Inside a hand-driven reducer, one gear cluster spins on a fixed axle that stands out from a carrier plate. The axle is wanted. Heights are measured from the plate's outer face.
- Plate: brass, 8 mm thick, with a reamed 3 mm through hole; the axle must stay fixed in it
- Cluster: 3 mm bore in steel, 6.9 mm long, its near end at 3.6 mm; it needs about 0.1 mm of end play each side
- A standard E-clip for a 2.3 mm groove, 0.6 mm thick, keeps the cluster on
- Radial loads at worst: 46 N at 5.5 mm and 18 N at 9 mm, taken as acting together
- Slow turning, greased
- Nothing may project through the far side of the plate, where another gear runs

A pin with one free end bends most where it leaves the plate. There the moment is 46 x 5.5 + 18 x 9 = 415 N mm, and a 3.03 mm section sees about 152 MPa. Drawn C360 brass stands that, runs well under a steel gear, and turns quickly on a bar lathe.

The seat is 3.03 mm for a press fit in the 3 mm hole. It goes 6.5 mm into the 8 mm plate, so it stays clear of the far side, and its end is tapered to start straight.

A 5 mm collar, 3.5 mm long, stops the pin at the right depth and also spaces the cluster 0.1 mm off its end. The journal is 2.96 mm for a free running fit. A groove 0.7 mm wide at 10.6 mm takes the E-clip just beyond the cluster, and the tip is chamfered so that the gear slides on.

The model, in OpenSCAD:

```openscad
// Gear pin. The plate's outer face lies at z = web_y = 57.6 mm, and the free end points up.

$fn = 96;

play = 0.04;  // running fits, off the shaft
tight = 0.03;
wheel_t = 3;
pinion_t = 3.9;
gear_gap = 0.1;
spigot_d = 5;
last_t = 6;
gear_step = pinion_t + wheel_t + gear_gap;
fine_d = 3;
collar_y = 33.2;
collar_t = 6.3;
wave_gap = 2;
brake_t = 1.5;
brake_y = collar_y + collar_t + wave_gap;
carrier_y = brake_y + brake_t;
carrier_t = 8;
output_y = carrier_y + 0.4;
cup_y = output_y + last_t + 0.2;
web_y = cup_y + carrier_t;
gears_y = web_y + gear_gap;
first_y = gears_y + gear_step / 2;
pin_clip_y = first_y + gear_step;

function reversed(points) = [for (i = [len(points) - 1 : -1 : 0]) points[i]];

// Cuts a groove down to diameter d into its children.
module cut_groove(d, z, width) {
    difference() {
        children();
        turned([[d, z], [d + 20, z], [d + 20, z + width], [d, z + width]]);
    }
}

// A solid of revolution about z from its [diameter, z] corners.
module turned(points) {
    rotate_extrude()
        polygon([for (p = points) [p[0] / 2, p[1]]]);
}

pin_groove = [2.3, pin_clip_y, 0.7];  // for an E-clip DIN 6799 - 2.3
pin_seat = [
    [fine_d - 0.4, web_y - 6.5],
    [fine_d + tight, web_y - 6],
    [fine_d + tight, web_y],
    [spigot_d, web_y]
];
pin_journal = [
    [fine_d - 0.6, pin_clip_y + 1.9],
    [fine_d - play, pin_clip_y + 1.6],
    [fine_d - play, first_y - gear_gap],
    [spigot_d, first_y - gear_gap]
];

cut_groove(pin_groove[0], pin_groove[1], pin_groove[2])
    turned(concat(
        [[0, pin_seat[0][1]]],
        pin_seat,
        reversed(pin_journal),
        [[0, pin_journal[0][1]]]
    ));
```
